Two of these carry a drive cabinet of about 18 kg on a welded frame, one at its upper and one at its lower pair of fixing points. Measured from the outer face of the left post, that 40 mm square post spans 0 to 40 mm and the next one 555 to 595 mm; past 575 mm the second post belongs to another carrier. The cabinet's M8 screws stand at 55 and 475 mm. Besides the weight, expect someone to pull at the door with 200 N. The hall is dry, and the yearly need is 100.

This is a bar between two posts, so I cut it by laser from 6 mm S235 and weld it to their rear faces. No fold is needed.

It is 570 mm long and 60 mm high. It covers the whole left post and 15 mm of the next one, and ends 5 mm short of that post's middle, which leaves room for the neighbouring carrier's weld.

The pull at the door decides the thickness. Over the free 515 mm, 200 N in the middle give 200 x 515 / 4 = 25,750 N mm. The section's 60 x 6² / 6 = 360 mm³ turn that into 72 N/mm², a third of the yield stress. The cabinet's weight acts along the 60 mm height and hardly matters.

The two holes are 10 mm for M8 screws, so the cabinet still fits after the weld has pulled the bar a little.

The model, in build123d:

```python
"""Cabinet flat. x = 0 is the bar's middle, 285 mm from the left post's outer face; z = 0 lies on the posts.

POST_X and CABINET_X are measured from the second post's middle.
"""

from build123d import *

SIDES = (-1, 1)
POST = 40
POST_X = 555
FLAT_L, FLAT_T = 570, 6
FLAT_X = POST_X + POST / 2 - FLAT_L / 2
CABINET_X = -310
CABINET_BOLTS, CABINET_FLAT_H = (420, 440), 60
height = CABINET_FLAT_H
middle = CABINET_X + FLAT_X
span = CABINET_BOLTS[0]

with BuildPart() as flat:
    with BuildSketch():
        RectangleRounded(FLAT_L, height, 3)
        with Locations(*[(middle + s * span / 2, 0) for s in SIDES]):
            Circle(5, mode=Mode.SUBTRACT)
    extrude(amount=FLAT_T)

result = flat.part
```
